- Intermediate wheel in a servo's gear train, turning at about 640 rpm round a fixed tower.
- Z = 0 at the underside of its teeth, on its own axis.
- Driven by a steel pinion: module 0.3, 11 teeth, 20°, shift +0.4, axis 9.0 away, Z -0.45 to 1.55. Ratio 49 to 11; 19 N at stall.
- Tower inside it: 7 across up to Z 1.35, then 4.4 across up to Z 2.95.
- Carries a pinion with the same tooth data, whose stubs are 3.51 across and lie at Z 3.05 to 5.55; it passes on 0.13 N m.
- Beside it: another pinion, 7.68 across, axis 9.0 away, Z 1.65 to 6.35. Above it: a wheel at Z 6.35.
- Greased, indoors. 50,000 a year, at a tight price.

The teeth must lie low while the pinion sits above the tower, so the wheel becomes a hat: a toothed brim with a crown over the tower.

Load on the brim is light. 19 N on a 1.2 mm face at module 0.3, with tooth form counted, is about 200 MPa at the root. Brass takes that and suits the price, as it is turned, broached and hobbed without heat treatment.

The crown is 9.6 mm outside, 0.36 mm clear of the neighbouring pinion, and 7.6 mm inside, 0.3 mm clear of the tower. That leaves a 1 mm wall. Its top is 2.5 mm thick, the full length of the stubs, so the pinion holds the hat square.

The hole is toothed to match the stubs. Slot flanks carry the 0.13 N m, and a press of 0.01 mm on the stubs' tips keeps the pieces together. Rounded slot ends avoid sharp notches, and a chamfer at the top leads the stubs in.

The part in FreeCAD (millimetres):

```python
"""Second wheel. Hat-shaped: it covers the pin tower."""

import FreeCAD as App
import Part
from FreeCAD import Vector
from math import acos, cos, pi, radians, sin, tan

LEAD_IN = 0.3
EDGE_BREAK = 0.15
PRESSURE_ANGLE, BACKLASH = 20, 0.07
Z_AXIS = Vector(0, 0, 1)


class Gear:
    def __init__(self, module, teeth, shift, backlash=0):
        self.module = module
        self.teeth = teeth
        self.shift = shift
        self.backlash = backlash


SMALL_PINION, MIDDLE_WHEEL = Gear(0.3, 11, 0.4), Gear(0.3, 49, -0.4, BACKLASH)


def tip_d(gear):
    return gear.module * (gear.teeth + 2 + 2 * gear.shift)


def root_d(gear):
    return gear.module * (gear.teeth - 2.5 + 2 * gear.shift)


class Seat:
    def __init__(self, d, pilot_d, length):
        self.d = d
        self.pilot_d = pilot_d
        self.length = length


SECOND_SEAT = Seat(3.5, 2.9, 2.5)
STUB_PLAY, SLOT_R = 0.02, 0.1
SECOND_FACE = 1.2
HAT_D, HAT_BORE, HAT_HEIGHT = 9.6, 7.6, 5.55


def base_r(gear):
    return gear.module * gear.teeth * cos(radians(PRESSURE_ANGLE)) / 2


def flank(gear, r):
    """The point at radius r on the upper flank of the tooth on +X; radial below the base circle."""
    angle = radians(PRESSURE_ANGLE)
    roll = acos(min(base_r(gear) / r, 1))
    half = (pi / 2 + 2 * gear.shift * tan(angle) - gear.backlash / gear.module) / gear.teeth + tan(angle) - angle - tan(roll) + roll
    return Vector(r * cos(half), r * sin(half), 0)


def involute(gear):
    """The upper flank's curve, from the base circle to the tip."""
    start, tip = base_r(gear), tip_d(gear) / 2
    radii = [start + (tip - start) * (k / 4) ** 1.5 for k in range(5)]
    curve = Part.BSplineCurve()
    curve.interpolate([flank(gear, r) for r in radii])
    return curve


def outline(half, teeth):
    """A toothed face from the upper edges of the tooth on +X, listed from the root outward."""
    inner, outer = half[0].Vertexes[0].Point, half[-1].Vertexes[-1].Point
    step = 360 / teeth
    tip = Part.Arc(Vector(outer.x, -outer.y, 0), Vector(outer.Length, 0, 0), outer).toShape()
    gap = Part.Arc(
        inner,
        App.Rotation(Z_AXIS, step / 2).multVec(Vector(inner.Length, 0, 0)),
        App.Rotation(Z_AXIS, step).multVec(Vector(inner.x, -inner.y, 0)),
    ).toShape()
    lower = [e.mirror(Vector(0, 0, 0), Vector(0, 1, 0)) for e in half]
    tooth = lower + [tip] + half[::-1] + [gap]
    edges = [e.rotated(Vector(0, 0, 0), Z_AXIS, k * step) for k in range(teeth) for e in tooth]
    return Part.Face(Part.Wire(edges))


def toothed(gear):
    """An involute gear's outline, with a tooth on +X."""
    side = Part.LineSegment(flank(gear, root_d(gear) / 2), flank(gear, base_r(gear))).toShape()
    return outline([side, involute(gear).toShape()], gear.teeth)


def socket(d, depth, lead_in):
    """A blind seat with a chamfered mouth, from z = 0 upward."""
    mouth = Part.makeCone(d / 2 + lead_in, d / 2, lead_in)
    return Part.makeCylinder(d / 2, depth).fuse(mouth)


def stub_hole(gear, seat):
    """The toothed hole of a wheel: its flanks take the torque from the stubs of this pinion, and its slots end round."""
    gear = Gear(gear.module, gear.teeth, gear.shift, -STUB_PLAY)
    curve = involute(gear)
    edge = curve.toShape()

    # Find where a circle of SLOT_R touches both the flank and the slot's end
    low, high = edge.FirstParameter, edge.LastParameter
    for _ in range(60):
        u = (low + high) / 2
        touch = edge.valueAt(u)
        along = edge.tangentAt(u)
        centre = touch + Vector(along.y, -along.x, 0) * SLOT_R
        if centre.Length < seat.d / 2 - SLOT_R:
            low = u
        else:
            high = u

    outward = centre * (1 / centre.Length)
    middle = (touch - centre) * (1 / SLOT_R) + outward
    middle = centre + middle * (SLOT_R / middle.Length)
    half = [
        Part.LineSegment(flank(gear, seat.pilot_d / 2), flank(gear, base_r(gear))).toShape(),
        curve.toShape(edge.FirstParameter, u),
        Part.Arc(touch, middle, outward * (seat.d / 2)).toShape(),
    ]
    return outline(half, gear.teeth)


def stub_mouth(seat, z):
    """The chamfer of a toothed hole, which reaches the ends of its slots, from z downward."""
    lead_in = (seat.d + EDGE_BREAK - seat.pilot_d) / 2
    return Part.makeCone(seat.pilot_d / 2 + lead_in, seat.pilot_d / 2, lead_in, Vector(0, 0, z), Vector(0, 0, -1))


hat = Part.makeCylinder(HAT_D / 2, HAT_HEIGHT)
hat = hat.makeChamfer(LEAD_IN, [e for e in hat.Edges if e.CenterOfMass.z > HAT_HEIGHT - 0.01])

wheel = toothed(MIDDLE_WHEEL).extrude(Vector(0, 0, SECOND_FACE))
wheel = wheel.fuse(hat).removeSplitter()
wheel = wheel.cut(socket(HAT_BORE, HAT_HEIGHT - SECOND_SEAT.length, LEAD_IN))
wheel = wheel.cut(stub_hole(SMALL_PINION, SECOND_SEAT).extrude(Vector(0, 0, HAT_HEIGHT)))
wheel = wheel.cut(stub_mouth(SECOND_SEAT, HAT_HEIGHT))

result = wheel
Part.show(result)
```
